For each cut, a dividing head's spindle is held by two shoes drawn together beside its journal; this is the lower one, which must hold 30 N m. With the spindle axis as datum, it slides in a vertical 25 mm bore whose centre is 43 mm to the side and whose floor is 38 mm down, and it bears on the lower flank of the horizontal 69.99 mm steel journal. An M10 x 1.5 screw on the bore's centre reaches 35 mm down and pulls the shoe up with 4 kN, or pushes it 1 mm down to release; a 14 mm parting spring rests 12 mm down with 70 N, the space above 6 mm down belongs to the spring and the other shoe, oil is present, and 1,000 are needed a year.

The shoe must grip a ground journal daily without scoring it, so it is bronze CuSn12, turned from bar with the hollow milled to the journal's radius.

The hollow meets the journal at about 20° from level, which makes the shoe a wedge. With friction of 0.15 at journal and bore, 4 kN of pull becomes 4 / (sin 20° + 2 x 0.15 x cos 20°) = 6.4 kN. That holds 0.15 x 6.4 kN x 35 mm = 34 N m. Over roughly 140 mm² of hollow the pressure is 46 MPa, which the bronze can take. The hollow also keeps the shoe from turning with the screw.

The body is 24.96 mm across and ends 37 mm below the axis, so it has 1 mm to drop before the floor. Its M10 thread is 25 mm long, since bronze is softer than the screw. A pocket 14.5 mm wide and 5 mm deep seats the spring.

The part in FreeCAD (millimetres):

```python
"""Lower shoe, drawn upside down: z = 0 is its upper end, 7 mm below the spindle axis, and z runs down.

The bore's centre is at x = y = 0; the spindle axis runs along y, 43 mm toward +x.
"""

import FreeCAD as App
import Part
from FreeCAD import Vector

EDGE = 1.5
RUN = 0.04  # running clearance on a diameter
BEARING_FIT = 0.01
JOURNAL_D = 70
CLAMP_AT = (-43, 42)
SHOE_D = 25
SHOE_LENGTH = 30
SHOE_GAP = 14
SHOE_POCKET = (14.5, 5)
CLAMP_M = 10
JOURNAL_R = (JOURNAL_D - BEARING_FIT) / 2


def make_ring(bore, outside, thickness):
    ring = Part.makeCylinder(outside / 2, thickness)
    return ring.cut(Part.makeCylinder(bore / 2, thickness))


hole = CLAMP_M

shoe = make_ring(hole, SHOE_D - RUN, SHOE_LENGTH)
top_edges = [e for e in shoe.Edges if abs(e.CenterOfMass.z - SHOE_LENGTH) < 0.001]
shoe = shoe.makeChamfer(EDGE, [max(top_edges, key=lambda e: e.Length)])
shoe = shoe.cut(Part.makeCylinder(SHOE_POCKET[0] / 2, SHOE_POCKET[1]))
journal = Part.makeCylinder(
    JOURNAL_R,
    SHOE_D,
    Vector(-CLAMP_AT[0], -SHOE_D / 2, -SHOE_GAP / 2),
    Vector(0, 1, 0),
)
shoe = shoe.cut(journal)

result = shoe
Part.show(result)
```
